A pair of upright plates holds the camera of a racing quadcopter between its floor and its deck; design one that serves on both sides. In side view, with x toward the tail and heights above the ground, the floor's top is at 10 and the deck's underside at 40, both 2 mm thick. They have round-ended slots, 8.5 x 1.8 mm overall, at x -57 in the floor and at x -58.5 and -42 in the deck. Posts of 6 mm stand at x -67.5 and -31. The 8 g camera turns on an M2 screw at x -47.5, height 29, which must clamp it by friction at any tilt. Other cameras use an M2 screw at (-49.8, 25.9) and M1.6 lock screws 5.6 or 9.2 mm from it. 1,000 a year.

The slots fix the thickness: 1.6 mm laminate goes into 1.8 with 0.2 of play. Glass-epoxy is routed flat, and as the plate has no front or back, one shape serves both sides.

The cheek spans x -64 to -35, which clears the posts by 0.5 and 1 mm. Its shoulders rest between floor and deck. One tab goes down and two go up, each 7.3 mm wide and no taller than the plates are thick, so the two screwed-down plates trap it without a fastener. A round cutter can't leave a sharp corner at a tab's root, so reliefs of 0.85 mm radius there let the shoulders seat.

The pivot hole is 2.2 mm, with plain laminate round it for the screw's clamping. A second such hole, at (-49.8, 25.9), and arc slots 1.9 mm wide serve the other cameras. The arcs are centred on that hole, because an M1.6 screw has only 0.15 mm of play to each side: with their centre 1.5 mm away, it would jam within 20 degrees. They leave 1.5 mm of laminate beside the pivot hole. The lower rear corner is cut away in a slope.

The part in OpenSCAD (millimetres):

```openscad
// Camera cheek. Lying flat: x as on the craft, y is the height above the table.

$fn = 96;

SIDES = [-1, 1];
M2_CLEAR = 2.2;
FOOT_T = 10;
PLATE_T = 2;
POST_H = 30;
ARM_Z = FOOT_T;
BOTTOM_Z = ARM_Z - PLATE_T;
TOP_Z = ARM_Z + POST_H;
DECK_Z = TOP_Z + PLATE_T;
CHEEK_T = 1.6;
CHEEK_FROM = -64;
CHEEK_TO = -35;
CHEEK_HEEL_X = -48;
CHEEK_HEEL_Z = 23;
CHEEK_HEEL_R = 20;
TOP_TABS = [-58.5, -42];
LOW_TAB = -57;
TAB_L = 7.3;
INSIDE_R = 0.85;
CHEEK_ARC_W = 1.9;
CHEEK_ARCS = [[5.6, 92, 172], [9.2, 192, 64], [9.2, -56, 84]];  // radius, start, sweep
CHEEK_SPARE_HOLE = [-49.8, 25.9];
CHEEK_SLOT_AT = [-60.5, 35];
CHEEK_SLOT_L = 4.4;
PIVOT = [-47.5, 0, 29];

function arc(centre, radius, start, sweep) =
    let (n = ceil($fn * abs(sweep) / 360))
    [for (i = [0:n]) centre + radius * [cos(start + sweep * i / n), sin(start + sweep * i / n)]];

// The points of an outer corner at p, on the way from a to b, counterclockwise.
function round_corner(a, p, b, radius) =
    radius == 0 ? [p] :
    let (
        u = (a - p) / norm(a - p),
        v = (b - p) / norm(b - p),
        half = acos(u * v) / 2,
        centre = p + (u + v) / norm(u + v) * radius / sin(half)
    )
    arc(centre, radius, atan2(-u.y, -u.x) - 90, 180 - 2 * half);

// A polygon through [x, y, corner radius].
module outline(corners) {
    n = len(corners);
    xy = [for (c = corners) [c.x, c.y]];
    polygon([for (i = [0:n - 1])
        each round_corner(xy[(i + n - 1) % n], xy[i], xy[(i + 1) % n], corners[i][2])]);
}

module arc_slot(radius, start, sweep, width) {
    polygon(concat(
        arc([0, 0], radius + width / 2, start, sweep),
        arc([0, 0], radius - width / 2, start + sweep, -sweep)
    ));
    for (a = [start, start + sweep])
        rotate(a) translate([radius, 0]) circle(d = width);
}

module slot(length, width) {
    hull()
        for (side = SIDES)
            translate([side * (length - width) / 2, 0]) circle(d = width);
}

function tab(x, root, tip, way) =
    let (a = x - way * TAB_L / 2, b = x + way * TAB_L / 2)
    [[a, root, 0], [a, tip, 0.4], [b, tip, 0.4], [b, root, 0]];

roots = [[LOW_TAB, ARM_Z], for (x = TOP_TABS) [x, TOP_Z]];
corners = [
    [CHEEK_FROM, ARM_Z, 0.8],
    each tab(LOW_TAB, ARM_Z, BOTTOM_Z + 0.1, 1),
    [CHEEK_HEEL_X, ARM_Z, 6],
    [CHEEK_TO, CHEEK_HEEL_Z - 3, CHEEK_HEEL_R / 2],
    [CHEEK_TO, TOP_Z, 1],
    each tab(TOP_TABS[1], TOP_Z, DECK_Z, -1),
    each tab(TOP_TABS[0], TOP_Z, DECK_Z, -1),
    [CHEEK_FROM, TOP_Z, 0]
];

module cheek() {
    linear_extrude(CHEEK_T)
        difference() {
            outline(corners);
            for (at = [[PIVOT.x, PIVOT.z], CHEEK_SPARE_HOLE])
                translate(at) circle(d = M2_CLEAR);
            // for the lock screws of larger cameras, which turn on the spare hole
            translate(CHEEK_SPARE_HOLE)
                for (a = CHEEK_ARCS)
                    arc_slot(a[0], a[1], a[2], CHEEK_ARC_W);
            translate(CHEEK_SLOT_AT) slot(CHEEK_SLOT_L, CHEEK_ARC_W);
            // cutter reliefs, so that the tabs fill their slots
            for (root = roots, side = SIDES)
                translate([root.x + side * (TAB_L / 2 + INSIDE_R), root.y])
                    circle(INSIDE_R);
            // the foremost runs out
            translate([TOP_TABS[0] - TAB_L / 2 - 3 * INSIDE_R, TOP_Z - INSIDE_R])
                square(2 * INSIDE_R);
        }
}

cheek();
```
